A survey drone's nose cover slides 7 mm down over a raised collar and is held there only by two pairs of small magnets. This seal lies in a groove round the collar and keeps rain and dust (IP54) out of the battery bay below. The groove's floor follows a rounded rectangle of 193 x 81 mm with 17 mm corners, whose short sides lean in by 4° from the middle. The groove is 4.6 mm high. The cover's bore runs 2.1 mm outside the floor all round, with a 0.8 mm lead-in chamfer. The cover comes off at every battery change, in sun and cold, and must not be pushed off its magnets. 300 are needed a year.

The magnets are weak, so the seal must press sideways on the bore and not upward on the cover. A soft closed-cell sponge does that with little force and soaks up no water.

The ring is 3 mm wide in a 2.1 mm gap, which squeezes it by 30%. That leaves contact when the cover sits off centre by a few tenths. It is 4 mm high in the 4.6 mm groove, so the squeezed foam has room to swell.

I cut it by laser from 4 mm sheet as one closed ring. A strip would be cheaper in material, but its joint would be the first place to leak. The inner edge copies the groove's floor, so the ring lies in it unstretched, and adhesive keeps it there when the cover is pulled.

CAD program (FreeCAD, mm):

```python
"""Nose seal."""

import math
import FreeCAD as App
import Part
from FreeCAD import Vector

DRAFT = 4
POD = [(10, 64, 17), (60, 73, 25), (120, 84, 35), (176, 93, 44), (250, 103, 50), (330, 108, 50), (420, 111, 50), (490, 111, 50), (550, 108, 49), (612, 100, 45)]
POD_R = 22
NOSE_Z = 602
GASKET_W = 4
GASKET_T = 3
GASKET_GAP = 2.1
COAMING_IN = 3.2


def tan(angle):
    return math.tan(math.radians(angle))


def fair(table, s, column=1):
    """The value at s on a fair curve through a table's rows, which never overshoots them."""
    at, value = [row[0] for row in table], [row[column] for row in table]
    rates = [(v - u) / (b - a) for a, b, u, v in zip(at, at[1:], value, value[1:])]
    slopes = [rates[0], *(2 * p * q / (p + q) if p * q > 0 else 0 for p, q in zip(rates, rates[1:])), rates[-1]]
    k = min(max(sum(a <= s for a in at) - 1, 0), len(rates) - 1)
    step = at[k + 1] - at[k]
    t = (s - at[k]) / step
    return (1 + 2 * t) * (1 - t) ** 2 * value[k] + t * (1 - t) ** 2 * step * slopes[k] + t * t * (3 - 2 * t) * value[k + 1] + t * t * (t - 1) * step * slopes[k + 1]


def across(table, s, wall, column=1):
    """What a wall measures in a section, where the table's curve runs at a slant."""
    return wall * math.hypot(1, (fair(table, s + 0.01, column) - fair(table, s, column)) / 0.01)


def box_outline(half_w, half_d, radius):
    """A rounded rectangle with true arcs, whose short sides lean in from the middle."""
    shoulder = half_w - half_d * tan(DRAFT)
    x, y = shoulder - radius * tan((90 - DRAFT) / 2), half_d - radius  # centre of a corner's arc
    middle = (90 + DRAFT) / 2

    def corner(side, cx, angles):
        return [
            Vector(side * (cx + radius * math.cos(math.radians(a))), side * (y + radius * math.sin(math.radians(a))), 0)
            for a in angles
        ]

    edges = []
    for side in (1, -1):
        first = corner(side, x, (DRAFT, middle, 90))
        second = corner(side, -x, (90, 180 - middle, 180 - DRAFT))
        edges += [
            Part.makeLine(Vector(side * half_w, 0, 0), first[0]),
            Part.Arc(*first).toShape(),
            Part.makeLine(first[-1], second[0]),
            Part.Arc(*second).toShape(),
            Part.makeLine(second[-1], Vector(-side * half_w, 0, 0)),
        ]
    return Part.Face(Part.Wire(edges))


def box_sizes(table, radius, z, wall):
    half_w, half_d = fair(table, z), fair(table, z, 2)
    return half_w - across(table, z, wall), half_d - across(table, z, wall, 2), min(radius, 0.62 * half_d) - wall


def seam_outline(inward):
    """The pod's outline at the nose's seam, set in by so much."""
    return box_outline(*(size - inward for size in box_sizes(POD, POD_R, NOSE_Z, 0)))


seat = COAMING_IN - 0.3 + GASKET_GAP
seal = seam_outline(seat - GASKET_T).extrude(Vector(0, 0, GASKET_W))
seal = seal.cut(seam_outline(seat).extrude(Vector(0, 0, GASKET_W)))

result = seal
Part.show(result)
```
